- Holds one end of a drone's removable canopy, and a panel unit (service socket or lamp) behind it.
- Datum: on the frame plate's top face, midway between two M4 screws at ±24 mm. The plate's edge is 11 mm outward.
- Canopy: its inner wall is 21 mm outward at 26.5 mm below the datum, and leans 3°, outward at the bottom. There it has an 18 × 7 mm slot, with M3 screws 29 mm to either side, reached only from outside.
- Panel unit: 38 × 28 mm, 14 mm deep, centred on the slot, and glued to the bracket by the rim of its face. A 32 × 21 mm foam seal lies in a 0.5 mm recess in its face and must be squeezed to 2 mm against the canopy.
- Room below: 52 mm.
- Light loads, often undone. 400 a year.

Two faces at a fixed angle call for one bend. The part is 1.5 mm 5052, which bends at a 1.5 mm radius; it is laser-cut flat, bent 87° and anodised. The missing 3° lays its leaf flat against the leaning wall.

The thickness follows from the seal: 2 mm of squeezed foam less the 0.5 mm recess leaves 1.5 mm of leaf.

The foot lies under the two M4 screws and runs 8 mm behind them. The leaf ends about 41 mm below the plate's top, just past the panel unit's lower edge. Its 33 × 22 mm cut-out lets the foam through. M3 clinch nuts go in 4.2 mm holes either side, since nobody can hold a nut behind a closed canopy. At 76 mm wide, 9 mm remain from these holes' centres to the edge.

The model, in OpenSCAD:

```openscad
// Canopy bracket. Its foot lies on the upper plate, about the two spacer screws; its leaf lies inside the canopy's end wall.

$fn = 96;

ARM_Z = 498;
CLEAR_M4 = 4.5;
CLINCH_HOLE_M3 = 4.2;
PLATE_T = 2.5;
FRAME_GAP = 50;
UPPER_Z = ARM_Z + FRAME_GAP / 2;
ROOF_Z = UPPER_Z + PLATE_T;
BRACKET_SCREW_X = 24;
BRACKET_SET_BACK = 21;
CANOPY_Z = 459;
CANOPY_WALL = 2;
DRAFT = 3;
SHOULDER_Z = 81;
NOSE_Y = -182;
PORT_Z = 40;
CANOPY_SCREW_X = 29;
PORT_CUT = [33, 22];
SHEET_T = 1.5;
BEND_R = 1.5;
BRACKET_W = 76;
BRACKET_DROP = 43;
BRACKET_FOOT = 8;
eps = 0.01;

function polar(radius, angle) = radius * [cos(angle), sin(angle)];

// Flat-bottomed holes, from each place down its -z.
module bore(places, d, depth) {
    for (p = places)
        translate(p - [0, 0, depth + eps])
            cylinder(d = d, h = depth + 2 * eps);
}

// Points in the YZ plane, as [y, z].
PORT = [NOSE_Y - (SHOULDER_Z - PORT_Z) * tan(DRAFT), PORT_Z];
BRACKET_SHIFT = [NOSE_Y + BRACKET_SET_BACK, ROOF_Z - CANOPY_Z];
BRACKET_SEAT = PORT - BRACKET_SHIFT + polar(CANOPY_WALL, -DRAFT);
BRACKET_KNEE_Y = BRACKET_SEAT[0] - BRACKET_SEAT[1] * tan(DRAFT) + SHEET_T * tan(DRAFT);

turn = 90 - DRAFT;
outside = BEND_R + SHEET_T;
knee = [BRACKET_KNEE_Y + outside * tan(turn / 2), -BEND_R];
down = polar(BRACKET_DROP - outside, 180 + turn);
steps = 24;

module profile() {
    polygon(concat(
        [[BRACKET_FOOT, 0], [BRACKET_FOOT, SHEET_T]],
        [for (i = [0 : steps]) knee + polar(outside, 90 + turn * i / steps)],
        [knee + polar(outside, 90 + turn) + down,
         knee + polar(BEND_R, 90 + turn) + down],
        [for (i = [steps : -1 : 0]) knee + polar(BEND_R, 90 + turn * i / steps)]
    ));
}

module seat_holes() {
    hull()
        for (side = [1, -1])
            translate([side * (PORT_CUT[0] - PORT_CUT[1]) / 2, 0])
                circle(d = PORT_CUT[1]);
    for (side = [1, -1])
        translate([side * CANOPY_SCREW_X, 0])
            circle(d = CLINCH_HOLE_M3);
}

difference() {
    rotate([90, 0, 90])
        linear_extrude(height = BRACKET_W, center = true)
            profile();
    bore([for (side = [1, -1]) [side * BRACKET_SCREW_X, 0, SHEET_T]], CLEAR_M4, SHEET_T);
    translate([0, BRACKET_SEAT[0], BRACKET_SEAT[1]])
        rotate([90 - DRAFT, 0, 0])
            linear_extrude(height = 4 * SHEET_T, center = true)
                seat_holes();
}
```
